- Closes and stiffens the edge of a spraying drone's deck round one end of the body, under the removable cover.
- Datum: the machine's centre, and the deck's top.
- Deck: 2.5 mm weldable aluminium sheet, 274 mm wide, ending 436 mm from the centre, with 26 mm corner radii. A battery opening leaves a rim 45 mm wide along each side.
- Cover: its rim follows the same outline, 15.3 mm above the deck.
- An air-intake plate stands inside the end, its outer face 428 mm from the centre.
- Arm fastenings beside the deck reach to 215 mm from the centre.
- The deck carries a 6.8 kg battery here, at up to 3.7 times its weight: about 245 N.
- Outdoors, rinsed daily. Two a machine, 800 a year.

A thin deck with a large hole in it needs an upright edge. Flat bar, 4 by 15 mm, gives 4 × 15³ / 12 = 1,125 mm⁴, against 59 mm⁴ for the 45 mm rim of sheet beside the opening.

I bend one length of 5052-H32 to a U. It bends the easy way, at an inside radius of 22 mm, so the outside matches the deck's 26 mm corners. The same alloy family welds to the deck without trouble, and one bent piece needs no joints at the corners.

The 15 mm height leaves a 0.3 mm seam under the cover. At 4 mm thick, the bar stays 4 mm clear of the intake plate. The legs stop 232 mm from the centre, 17 mm short of the arm fastenings.

The model, in CadQuery:

```python
"""Nose band."""

import cadquery as cq

BAND_H = 15
BAND_T = 4
NOSE_Y = 436
NOSE_HALF = 137
NOSE_R = 26
HOOP_START = 232


def bent(half, end, radius):
    """Block from the hoop's start to its nose, with both nose corners rounded."""
    return (
        cq.Workplane("XY", origin=(0, HOOP_START, 0))
        .box(2 * half, end - HOOP_START, BAND_H, centered=(True, False, False))
        .edges("|Z and >Y")
        .fillet(radius)
    )


outer = bent(NOSE_HALF, NOSE_Y, NOSE_R)
inner = bent(NOSE_HALF - BAND_T, NOSE_Y - BAND_T, NOSE_R - BAND_T)

result = outer.cut(inner)
```
